A robot's base has a service opening for the battery that keeps its position encoders alive. Design the lid. The battery's circuit board should hang from it, so that both lift out together.

The opening is 66 by 100 mm with 8 mm corners. The machined face round it measures 104 by 124 mm with 10 mm corners and has M5 threads at (±42, ±52) mm from the centre. A rubber gasket, 1.2 mm thick when squeezed, lies between. The board is 52 by 90 mm, with holes for M3 screws at (±21, ±40) mm, and must hang from the lid on 10 mm standoffs that need a 4.2 mm hole.

The turret sweeps over the front edge, 10 mm above the machined face. Oil drips and dust settle here. The only load is a hand. Four hundred a year will do.

The lid is a flat blank of 2 mm DC01 sheet, cut by laser and zinc-plated. At 102 by 122 mm with 8 mm corners it covers the gasket and stays inside the machined face, by 1 mm along the sides and 0.6 mm at the corners.

Height matters under the turret. Gasket and sheet take 3.2 mm and a low M5 button head 2.75 mm, so about 4 mm remains free. A folded rim would use up that room, and between screws only 84 and 104 mm apart the sheet presses the gasket without one.

Four 5.5 mm holes match the base's threads. Four holes of 4.2 mm take standoffs that are pressed in flush from above, so no screw heads are added on top. They must be of the blind kind, closed at the top, with board screws short enough not to bottom in them: oil on the lid would creep down an open thread to the board. Hung in the centre, the board passes the opening with 7 mm at each side and 5 mm at each end.

The model, in FreeCAD:

```python
"""Hatch."""

import FreeCAD as App
import Part
from FreeCAD import Vector

CLEARANCE = {3: 3.4, 4: 4.5, 5: 5.5, 6: 6.6, 8: 9, 10: 11, 12: 13.5, 16: 17.5, 20: 22, 24: 26}


def corners(u, v):
    return [(u, v), (-u, v), (-u, -v), (u, -v)]


HATCH_TAPS = [(u, v, 5) for u, v in corners(42, 52)]  # taps (u, v, m)
COVER_SHEET = 2


def passing(taps):
    """Clearance holes for the screws of these threads."""
    return [(u, v, CLEARANCE[m]) for u, v, m in taps]


BOARD_HOLES = corners(21, 40)
holes = [*passing(HATCH_TAPS), *[(u, v, 4.2) for u, v in BOARD_HOLES]]  # holes (u, v, d)
t = COVER_SHEET

sheet = Part.makeBox(2 * 51, 2 * 61, t, Vector(-51, -61, 0))
upright = [e for e in sheet.Edges if e.BoundBox.ZLength > t / 2]
sheet = sheet.makeFillet(8, upright)
sheet = sheet.cut([Part.makeCylinder(d / 2, t + 2, Vector(u, v, -1)) for u, v, d in holes])

result = sheet
Part.show(result)
```
